Two driven wheels move a 2.4 kg household robot over tile, wood and short carpet, and across sills up to 8 mm high. This part gives one wheel its grip.

Requirements:

- The wheel's rim is ABS, 18 mm wide. It tapers from 54.2 mm diameter inboard to 53.8 mm outboard.
- The axle runs 31 mm above the floor.
- A motor's surface lies 33.6 mm from the axle, and the wheel's cover 33.7 mm. Nothing may touch either.
- Load 12 N; drive force up to 8 N at the floor, in both directions.
- It must not creep round the rim or come off when hair winds in.
- Damp floors and floor cleaner; no marks on light floors.
- Quiet on tile.

Yearly need: 200,000.

Grip and a lasting hold on the rim decide this part. A stretched-on rubber ring could creep or be levered off by hair. TPE moulded directly onto the ABS rim bonds to it, and needs no fitting work. It must be a grade made to bond to ABS: the rim is smooth, and ordinary grades, which bond to polypropylene, would come loose.

The outside radius is 31 mm, as the axle height demands, so the rubber is about 4 mm thick. That leaves 2.6 mm to the motor. The tread is crowned by 0.08 mm towards its edges, and the tool parts at the crown. The corners are bevelled by about 0.8 mm.

Each side has 24 grooves, about 2.8 mm wide and 1.4 mm deep, whose edges catch on sills and carpet. About 2.6 mm of rubber remains under them.

The grooves stop 0.6 mm short of the middle, which leaves an unbroken band 1.2 mm wide. Those of the two sides are offset by half a pitch. Band and offset together keep the wheel from humming on tile.

The part in CadQuery (millimetres):

```python
"""Tyre. The z axis is the wheel's axle and points outboard; the tyre's inboard face lies at z = 3."""

import cadquery as cq

DRAFT = 1  # degrees, on the walls of the grooves
WHEEL_R = 31
WHEEL_W = 18
RIM_R = 27
WHEEL_IN = 3
TREAD_COUNT, TREAD_DEEP = 24, 1.4


def make_tyre():
    inner, outer = WHEEL_IN, WHEEL_IN + WHEEL_W
    middle, pitch = (inner + outer) / 2, 360 / TREAD_COUNT
    tyre = (
        cq.Workplane("XZ")
        .polyline(
            [
                (RIM_R + 0.1, inner),
                (WHEEL_R - 0.8, inner),
                (WHEEL_R - 0.08, inner + 0.8),
                (WHEEL_R, middle),
                (WHEEL_R - 0.08, outer - 0.8),
                (WHEEL_R - 0.8, outer),
                (RIM_R - 0.1, outer),
            ]
        )
        .close()
        .revolve(360, (0, 0, 0), (0, 1, 0))
    )
    grooves = (
        cq.Workplane("XY", origin=(0, 0, inner))
        .polarArray(WHEEL_R + (1 - TREAD_DEEP) / 2, pitch * 0.25, 360, TREAD_COUNT)
        .rect(TREAD_DEEP + 1, 2 * 1.4)
        .extrude(middle - 0.6 - inner, taper=DRAFT)
    )
    # the outboard grooves are staggered by half a pitch
    outboard = grooves.mirror("XY", (0, 0, middle)).rotate((0, 0, 0), (0, 0, 1), pitch / 2)
    return tyre.cut(grooves).cut(outboard)


result = make_tyre()
```
